A vibrating bench pump must not wander across a smooth worktop or scratch it. It stands on four identical feet.

- Pump mass up to 7.5 kg, shared by the four.
- Each foot is fixed from below by one M4 x 8 pan-head screw, head 8 mm across and 3.1 mm high, into a tapped hole in the flat underside of an aluminium housing.
- The underside is to stand about 8 mm above the bench.
- The screw head must never touch the bench, even with the foot loaded.
- The feet should grip a smooth, clean top, yet one person must still be able to lift the pump.
- Bench spills of water and ethanol; 7 to 40 °C.
- 40,000 a year.

Weight and grip want different things, so I separate them. A solid ring, 9 to 15 mm in diameter, bears the weight. At 18 N a foot its 113 mm² sees only 0.16 MPa, so it hardly sinks. Round it a thin suction lip spreads to 29 mm, tapering to 0.8 mm at its edge, with a groove about 2.1 mm deep between the two. The lip holds the foot on a smooth top, at the cost of a harder first pull when the pump is lifted.

The screw's head sits in a recess 4.4 mm deep, which keeps it 1.3 mm off the bench. Under the head are 3.4 mm of rubber, leaving more than 4 mm of thread for the housing. The foot is 7.8 mm high.

It is pressed in NBR, in a mould that parts at the lip. The whole shape is round, so a foot can go on in any position.

The model, in FreeCAD:

```python
"""Foot. A suction lip round a solid ring that bears the weight and keeps the screw off the bench."""

import math

import FreeCAD as App
import Part
from FreeCAD import Vector

BOTTOM_Z = 8
FOOT_D = 29


def turned(*points):
    """A body of revolution about z through (r, z) points; a third number rounds that corner."""
    corners = [Vector(p[0], 0, p[1]) for p in points]
    edges = []
    last = corners[-1]  # the last corner stays sharp
    for i, p in enumerate(points):
        corner = corners[i]
        if len(p) == 3:
            radius = p[2]
            back = (corners[i - 1] - corner).normalize()
            ahead = (corners[i + 1] - corner).normalize()
            inward = (back + ahead).normalize()
            half = back.getAngle(ahead) / 2
            reach = radius / math.tan(half)
            start = corner + back * reach
            middle = corner + inward * (radius / math.sin(half) - radius)
            end = corner + ahead * reach
            edges.append(Part.makeLine(last, start))
            edges.append(Part.Arc(start, middle, end).toShape())
            last = end
        else:
            edges.append(Part.makeLine(last, corner))
            last = corner
    section = Part.Face(Part.Wire(edges))
    return section.revolve(Vector(0, 0, 0), Vector(0, 0, 1), 360)


FOOT_SEAT, FOOT_H = 4.4, BOTTOM_Z - 0.2

r = FOOT_D / 2

result = turned((2, FOOT_SEAT), (4.3, FOOT_SEAT), (4.5, 0), (7.5, 0), (8, 2.4, 0.6), (r - 1.5, 0), (r, 0), (r, 0.8), (7.5, 5, 2), (7.5, FOOT_H), (2, FOOT_H))
Part.show(result)
```
